Needed 3,000 times a year, this static seal keeps oil and coolant (IP67) out of the rear of a robot's base, where a removable plate covers a window. Measured from the centre line and from the base's underside, the plate is 120 mm wide and runs from 8 to 187 mm high, with 6 mm lower and 38 mm upper corners, while the window is 90 mm wide and runs from 24 to 160 mm. M4 screws stand at ±53 mm at heights of 17, 90 and 146 mm, and at 0 mm at 179 mm, each in a spacer ring of 7 mm outside diameter that keeps the faces 1 mm apart; the pressure inside may reach 10 kPa.

The seal needs an unbroken path between plate edge and window, and that path has to get past seven screws. I follow the plate's outline with a band 5.5 mm wide. At each screw it swells into a lobe of 6.6 mm radius round a 7 mm hole, which leaves 3.1 mm of foam on the inner side of the spacer. The side lobes reach in to 53 - 6.6 = 46.4 mm, so they stay on the metal beside the 45 mm window edge.

Nitrile foam with closed cells suits oil and coolant. It starts at 1.5 mm and is squeezed to the spacers' 1 mm. The shape is flat, so a steel-rule die cuts it whole, with no joint in the ring.

CAD program (build123d, mm):

```python
"""Connector plate gasket, laid flat: x runs from the centre line, y is the height above the base's underside."""

import math
from build123d import *

PITCH = {3: 0.5, 4: 0.7, 5: 0.8, 6: 1, 8: 1.25, 10: 1.5, 12: 1.75}
GASKET = 1
LEAD_IN = 0.5
FIT = 0.03
SQUEEZE = 0.5  # gaskets are cut from 1.5 closed-cell foam
LAND = {3: 6, 4: 7}
CLOCK_SLOT = 0.6  # between the centres of the slot for a clocking dowel
PANEL_HALF = 60
PANEL_Z = (8, 187)
PANEL_R = 38
RING_LEAD = 30
X, Y, Z = Vector(1, 0, 0), Vector(0, 1, 0), Vector(0, 0, 1)
WAYS = {"+X": X, "-X": -X, "+Y": Y, "-Y": -Y, "+Z": Z, "-Z": -Z}


def across(axis, level):
    """The sketch plane square to an axis; its coordinates are (y, z), (x, z) or (x, y)."""
    return {"X": Plane.YZ.offset(level), "Y": Plane.XZ.offset(-level), "Z": Plane.XY.offset(level)}[axis]


def at(way, level, spot=(0, 0), turn=0):
    """A place on a face that looks that way, with z out of the face."""
    origin = across(way[1], level).from_local_coords(spot)
    return Plane(origin, Y if way[1] == "X" else X, WAYS[way]).location * Rot(0, 0, turn)


def polar(r, angle, centre=(0, 0)):
    return centre[0] + r * math.cos(math.radians(angle)), centre[1] + r * math.sin(math.radians(angle))


def band(circles, inset=0):
    """The face inside a band laid anticlockwise round circles (u, v, radius): arcs and their tangents."""
    runs, edges = [], []
    for (u, v, r), (p, q, s) in zip(circles, circles[1:] + circles[:1]):
        a = math.degrees(math.atan2(q - v, p - u) - math.acos((r - s) / math.hypot(p - u, q - v)))
        runs.append((Vector(polar(r - inset, a, (u, v))), Vector(polar(s - inset, a, (p, q)))))
    for (a, b), (c, _) in zip(runs, runs[1:] + runs[:1]):
        edges += [Edge.make_line(a, b), Edge.make_tangent_arc(b, b - a, c)]
    return Face(Wire(edges))


def boxed(half, low, high, r_low, r_high, ridge=0):
    """The circles of a rounded rectangle; with a ridge, top and bottom fall away from the middle by that angle."""
    lift, drop = [(half - r) * math.tan(math.radians(ridge)) for r in (r_low, r_high)]
    right = [(half - r_low, low + r_low + lift, r_low), (half - r_high, high - r_high - drop, r_high)]
    left = [(-u, v, r) for u, v, r in right[::-1]]
    return [(0, low + r_low, r_low), *right, (0, high - r_high, r_high), *left] if ridge else right + left


def broken(profile):
    """The corners (r, z) of a turned section; a third figure at a corner is its chamfer."""
    points = []
    for before, corner, after in zip(profile[-1:] + profile[:-1], profile, profile[1:] + profile[:1]):
        here = Vector(corner[:2])
        ends = [here + (Vector(p[:2]) - here).normalized() * corner[2] for p in (before, after)] if len(corner) > 2 else [here]
        points += [(p.X, p.Y) for p in ends]
    return points


def half_section(profile):
    """A turned section, ready to revolve about z."""
    return Face(Wire.make_polygon([(r, 0, z) for r, z in broken(profile)]))


def places(holes, lift=0):
    """The mouth of each hole, or a place so far above it."""
    return [at(holes.way, holes.level, spot) * Pos(0, 0, lift) for spot in holes.spots]


def hole_tool(kind, d, depth):
    r = d / 2
    wall = [(r, 0), (r, -depth)]
    if kind == "tap":
        core, run_out = (d - PITCH[d]) / 2, depth + 2 * PITCH[d]
        wall += [(core, -depth), (core, -run_out)]
    if kind == "bore":
        wall = [(r + LEAD_IN, 0), (r, -LEAD_IN), (r, -depth)]
    if kind == "cone":
        wall = [(r + depth * math.tan(math.radians(RING_LEAD)), 0), (r, -depth)]
    return Solid.revolve(half_section([(0, 0), *wall, (0, wall[-1][1])]), 360, Axis.Z)


def slot_outlines(holes, inset=0):
    ways = [math.degrees(math.atan2(v - q, u - p)) for (u, v), (p, q) in zip(holes.spots, holes.pilots)]
    return [band([(*polar(side * CLOCK_SLOT / 2, way, spot), (holes.d + FIT) / 2) for side in (-1, 1)], inset) for spot, way in zip(holes.spots, ways)]


def cut_holes(table):
    """Cuts a table of holes in the part that is being built."""
    for holes in table.values():
        if holes.kind == "slot":
            add([Solid.extrude(across(holes.way[1], holes.level) * slot, -holes.depth * WAYS[holes.way]) for slot in slot_outlines(holes)], mode=Mode.SUBTRACT)
        else:
            tool = hole_tool(holes.kind, holes.d, holes.depth)
            add([place * tool for place in places(holes)], mode=Mode.SUBTRACT)


PANEL_SPOTS = [(x, z) for x in (-53, 53) for z in (17, 90, 146)] + [(0, 179)]


def pierced(face, *patterns):
    """A face with patterns (spots, diameter) of round holes."""
    with BuildSketch() as sketch:
        add(face)
        for spots, d in patterns:
            with Locations(*spots):
                Circle(d / 2, mode=Mode.SUBTRACT)
    return sketch.face()


def gasket_outline(circles, inset, width, spots, screw):
    hole = LAND[screw]
    with BuildSketch() as ring:
        add(band(circles, inset))
        with BuildSketch(mode=Mode.SUBTRACT):
            add(band(circles, inset + width))
            with Locations(*spots):
                Circle(hole / 2 + 3.1, mode=Mode.SUBTRACT)
    return pierced(ring.face(), (spots, hole))


PANEL_SHAPE = boxed(PANEL_HALF, *PANEL_Z, 6, PANEL_R)


def panel_gasket_outline():
    return gasket_outline(PANEL_SHAPE, 0, 5.5, PANEL_SPOTS, 4)


outline = panel_gasket_outline()
thickness = GASKET + SQUEEZE
holes = {}

with BuildPart() as piece:
    extrude(outline, amount=thickness, dir=Z)
    cut_holes(holes)

result = piece.part
```
